A ceiling-mounted air cleaner has a carrying grip on top at each end, and this piece must lead the grip's pull into the end wall, because the 0.91 mm top sheet can't carry it. Measured from the inside corner of top sheet and end wall, at mid-width, the grip's two M6 screws come down 47 mm to each side and 18.5 mm in from the wall; a cross stiffener starts 66.5 mm in, the wall is free for 86 mm down, and nobody can hold a nut while the screws are driven. The grip may be pulled with 300 N, upward or outward along the unit, at 38 mm above the top sheet, in dry indoor air; the unit is near its mass limit, and 4,000 pieces are needed a year.

The outward pull is the worse one: 300 N at 40 mm from the plate's middle is 12 N·m, all of it turning the corner between top and wall. An angle suits that, laser cut and folded from aluminium 5052-H32, which weighs a third of steel.

It is 150 mm wide and 2.28 mm thick. The section modulus is 150 x 2.28² / 6 = 130 mm³, so the bend sees 92 MPa, clear of yield. In 0.91 mm sheet it would see 580 MPa.

The upper leg ends 1 mm short of the stiffener, and the lower leg reaches 79 mm down the wall. Four rivets hold it there in two rows 50 mm apart, so the moment pulls about 120 N on each of the lower two. Two 8.7 mm holes take M6 clinch nuts from below. They can't turn, and the pull seats them harder.

The model, in FreeCAD:

```python
"""Handle plate. An angle that leads a handle's load into the end panel.

The origin is the middle of the unit, on the top sheet's upper face: x across, y along towards this end, z up.
The inside corner of top sheet and end wall lies at y = 563.5, z = -0.91."""

import math

import FreeCAD as App
import Part
from FreeCAD import Vector

SHEET = 0.91
HEAVY = 1.52
RIVET_HOLE = 3.4
CLINCH_HOLE = {3: 4.2, 4: 5.4, 5: 6.4, 6: 8.7}
LENGTH = 1175
END_FLANGE = 24
PANEL_Y = LENGTH / 2 - END_FLANGE
RIBS_Y = (-470, -278, 278, 470)
RIB_W = 54
HANDLE_Y = 545
HANDLE_PITCH = 94
PLATE_L, PLATE_LEG, PLATE_T, PLATE_R, PLATE_RIVETS = 150, 80, 2.28, 2.5, [(x, z) for x in (-60, 60) for z in (-20, -70)]
NOSE_Y = RIBS_Y[-1] + RIB_W / 2 + 1

plate_rivets = [Vector(x, PANEL_Y, z) for x, z in PLATE_RIVETS]
handle_feet = [Vector(side * HANDLE_PITCH / 2, HANDLE_Y, -SHEET) for side in (-1, 1)]


def folded(x, length):
    """The plate's angle section at x, extruded along +x."""
    outer = PLATE_R + PLATE_T
    y, z = PANEL_Y - outer, -SHEET - outer  # centre of the bend

    def bend(r):
        d = r * math.sqrt(0.5)
        return Part.Arc(Vector(x, y, z + r), Vector(x, y + d, z + d), Vector(x, y + r, z)).toShape()

    def line(*points):
        return Part.makePolygon([Vector(x, *p) for p in points]).Edges

    edges = line((y, z + PLATE_R), (NOSE_Y, z + PLATE_R), (NOSE_Y, z + outer), (y, z + outer))
    edges.append(bend(outer))
    edges += line((y + outer, z), (y + outer, -PLATE_LEG), (y + PLATE_R, -PLATE_LEG), (y + PLATE_R, z))
    edges.append(bend(PLATE_R))
    section = Part.Face(Part.Wire(edges))
    return section.extrude(Vector(length, 0, 0))


def pierce(shape, places, axis, d):
    """Holes through the sheets that lie at these places."""
    depth = 4 * HEAVY
    return shape.cut([Part.makeCylinder(d / 2, depth, place - axis * (depth / 2), axis) for place in places])


plate = folded(-PLATE_L / 2, PLATE_L)
plate = pierce(plate, plate_rivets, Vector(0, 1, 0), RIVET_HOLE)
plate = pierce(plate, handle_feet, Vector(0, 0, 1), CLINCH_HOLE[6])

result = plate
Part.show(result)
```
